- Job: the rear stem of an air engraving pen. It brings air from the hose to the valve, and the barrel turns on it to open and shut.
- Datum: a rear-facing shoulder in the barrel, the closing stop, from 9.8 to 11.25 mm across.
- Barrel: smooth 9 mm bore from 8 to 1.2 mm ahead; M12 × 0.75 thread from 2.5 mm behind.
- Ring nut: front face 14.5 mm behind, rear end 34.5 mm behind, bore 9.5 mm. It must stop the stem after one turn.
- Pressed-in jet: 4 mm across, 4 mm long, nozzle 0.5 mm proud. Shut, the nozzle's rim is 6.3 mm ahead, pressed 0.3 mm into the barrel's rubber seal.
- O-ring: 6.5 × 1.5 mm.
- Hose sleeve: front face 52.5 mm behind; M6 × 0.75 for 5.5 mm, then a 9 mm pocket with rib backs at 59, 61.5 and 64 mm. Hose bore 4 mm.
- Load: 8 bar, 51 N outward.
- Fingers hold the stem behind the nut.
- 5,000 a year.

The stem has to seal, screw, stop at both ends and hold a hose, all on one axis, so it is one turned piece of chromed brass.

A 10.8 mm step meets the barrel's shoulder when shut. The 9 mm long thread collar ends 0.75 mm short of the ring nut, which is one turn. Its front stays 2.25 mm behind the start of the barrel's thread, where a tap leaves no full form.

The O-ring's groove has a 6.5 mm root. That leaves 1.25 mm for the 1.5 mm cord, a squeeze of 17%.

The piece is 72.8 mm long, too deep for one small drill. A 3.8 mm hole goes 42 mm in from the front, and a 2.8 mm hole meets it from the tail.

The stem and its 10 mm knurl are 9.4 mm across, so the nut passes over both. On the tail, three 5 mm barbs stretch the hose, each 0.5 mm behind a rib of the sleeve.

CAD program (CadQuery, mm):

```python
"""Throttle, along z to the rear. Its front face is at z = 0, 5.8 mm ahead of the barrel's shoulder when shut. Outlines are rows of (diameter, z)."""

from math import copysign, cos, pi, radians, sin, tan
import cadquery as cq

EDGE = 0.3                                   # broken edges
PITCH, CREST, RELIEF = 0.75, 0.5, 1.5        # fine threads: pitch, depth of chamfer and relief, width of relief
NOSE_THREAD, VALVE_THREAD, SLEEVE_THREAD = 13, 12, 6
KNURL_PITCH, KNURL_DEPTH = 1.25, 0.25        # diamond knurls; the pitch is along the axis
DRILL_TIP = 0.5 / tan(radians(59))           # length of a 118 degree point for each mm of drill
JOINT_X = 44
NUT_X = 115
LENGTH = 140
SPIGOT_L = NOSE_THREAD + CREST + RELIEF
VALVE_BORE = 9
SEAT_Z = 45
STOP_Z = 58.5
BODY_X = JOINT_X - SPIGOT_L
STEM_RING = (6.5, 1.5)
SEAT_L = 5
SEAL_L = 2.5
SEAL_SQUEEZE = 0.3
SEAT_X = BODY_X + SEAT_Z
SEAL_X = SEAT_X + SEAT_L
NUT_BORE = 9.5
NUT_SPIGOT_L = 13
JET_BORE = 4
JET_L = 4
NOZZLE_L = 0.5
JET_BORE_L = JET_L + 0.5
TRAVEL = PITCH                               # one turn, from the body's shoulder to the ring nut
COLLAR_L = 9                                 # its thread stays 3 pitches short of where the tap ends
AIR_D, FRONT_AIR_D, FRONT_AIR_L = 2.8, 3.8, 42   # drilled from both ends
LAND_D, FLANGE_L, GLAND_L = VALVE_BORE - 0.08, 1, 2.1
STOP_D = 10.8                                # meets the body's shoulder, so that no twist can crush the seal
STEM_D, NECK_D, NECK_L = NUT_BORE - 0.1, 7.4, 2.6
STEM_KNURL_X, STEM_KNURL_L, STEM_TEETH = 124, 10, 24
NICK_D, NICK_L = STEM_D - 2 * EDGE, 1        # at each end of the knurl
THROTTLE_X = SEAL_X + SEAL_L - SEAL_SQUEEZE + NOZZLE_L
LAND_L = BODY_X + STOP_Z - THROTTLE_X
COLLAR_END = NUT_X - NUT_SPIGOT_L - TRAVEL - THROTTLE_X
COLLAR_Z = COLLAR_END - COLLAR_L
STEM_L, STEM_KNURL_Z = LENGTH - THROTTLE_X, STEM_KNURL_X - THROTTLE_X
SLEEVE_L = 14.5
TAIL_THREAD_L, TAIL_L, TAIL_D, TAIL_TIP_D = 5.5, SLEEVE_L, 4.4, 3.8   # the short thread is stronger than the tail, and leaves 9 for the hose
BARB_D = 5
TEETH, TOOTH_PITCH, TOOTH_GAP, TOOTH_LAND, BARB_LAG = 3, 2.5, 1, 0.2, 0.5   # of ribs and barbs alike


def threaded(d, z, length):
    """Rows of an outside thread that starts at z, with its chamfer, and ends in a relief."""
    root, way = d - 2 * CREST, 1 if length > 0 else -1
    return [(root, z), (d, z + way * CREST), (d, z + length - way * RELIEF), (root, z + length - way * RELIEF), (root, z + length)]


def saw_teeth(root, crest, z):
    """Rows of the teeth that follow z: each has a gap, a square back that holds the hose, a land, and a ramp that lets it in."""
    backs = [z + TOOTH_GAP + k * TOOTH_PITCH for k in range(TEETH)]
    return [row for back in backs for row in ((root, back - TOOTH_GAP), (root, back), (crest, back), (crest, back + TOOTH_LAND))]


def tail(z):
    """Rows of the hose tail behind a neck that ends at z."""
    start = z + TAIL_THREAD_L
    return [(NECK_D, z - EDGE), (NECK_D - 2 * EDGE, z), *threaded(SLEEVE_THREAD, start, -TAIL_THREAD_L)[::-1],
            *saw_teeth(TAIL_D, BARB_D, start + BARB_LAG), (TAIL_TIP_D, z + TAIL_L)]


def drilled(d, mouth, end):
    """Rows of a drilled hole, from its point to its mouth; end is where the full diameter stops."""
    return [(0, end + copysign(d * DRILL_TIP, end - mouth)), (d, end), (d, mouth)]


def section(rows):
    """The half section between an outline and the axis."""
    rows = [(0, rows[0][1])] * (rows[0][0] > 0) + rows + [(0, rows[-1][1])] * (rows[-1][0] > 0)
    return cq.Workplane("XZ").polyline([(d / 2, z) for d, z in rows]).close()


def diamond_knurl(d, teeth, z, length):
    """A round of pyramids, on a grid of half pitches: j goes round, k along."""
    rows = round(2 * length / KNURL_PITCH)

    def node(j, k):
        r, angle = d / 2 - (j + k) % 2 * KNURL_DEPTH, j * pi / teeth
        return cq.Vector(r * cos(angle), r * sin(angle), z + k * KNURL_PITCH / 2)

    def facet(*nodes):
        return cq.Face.makeFromWires(cq.Wire.makePolygon([node(j, k) for j, k in nodes], close=True))

    peaks = [(j, k) for k in range(rows + 1) for j in range(k % 2, 2 * teeth, 2)]
    flanks = [facet((j, k), (j + side, k), (j, k + up)) for j, k in peaks for side in (-1, 1) for up in (-1, 1) if 0 <= k + up <= rows]
    ends = [facet(*((j, k) for j in range(2 * teeth))) for k in (0, rows)]
    return cq.Workplane(obj=cq.Solid.makeSolid(cq.Shell.makeShell(flanks + ends)))


THROTTLE_FRONT = [(LAND_D - 2 * EDGE, 0), (LAND_D, EDGE), (LAND_D, LAND_L), (STOP_D, LAND_L), (STOP_D, COLLAR_Z), (VALVE_THREAD, COLLAR_Z + CREST),
                  (VALVE_THREAD, COLLAR_END - CREST)]
THROTTLE_STEM = [(VALVE_THREAD - 2 * CREST, COLLAR_END), (STEM_D, COLLAR_END), (STEM_D, STEM_L - NECK_L - EDGE), (STEM_D - 2 * EDGE, STEM_L - NECK_L)]
THROTTLE_TAIL = [(NECK_D, STEM_L - NECK_L), *tail(STEM_L)]

throttle = section(THROTTLE_FRONT + THROTTLE_STEM + THROTTLE_TAIL).revolve()
for root, z, width in ((STEM_RING[0], FLANGE_L, GLAND_L), (NICK_D, STEM_KNURL_Z - NICK_L, STEM_KNURL_L + 2 * NICK_L)):
    throttle = throttle.cut(cq.Workplane("XY", origin=(0, 0, z)).circle(VALVE_THREAD / 2).circle(root / 2).extrude(width))

throttle = (
    throttle.union(diamond_knurl(STEM_D, STEM_TEETH, STEM_KNURL_Z, STEM_KNURL_L))
    .cut(cq.Workplane("XY").circle(AIR_D / 2).extrude(LENGTH))
    .cut(section(drilled(FRONT_AIR_D, 0, FRONT_AIR_L)).revolve())
    .cut(cq.Workplane("XY").circle(JET_BORE / 2).extrude(JET_BORE_L))
)

result = throttle
```
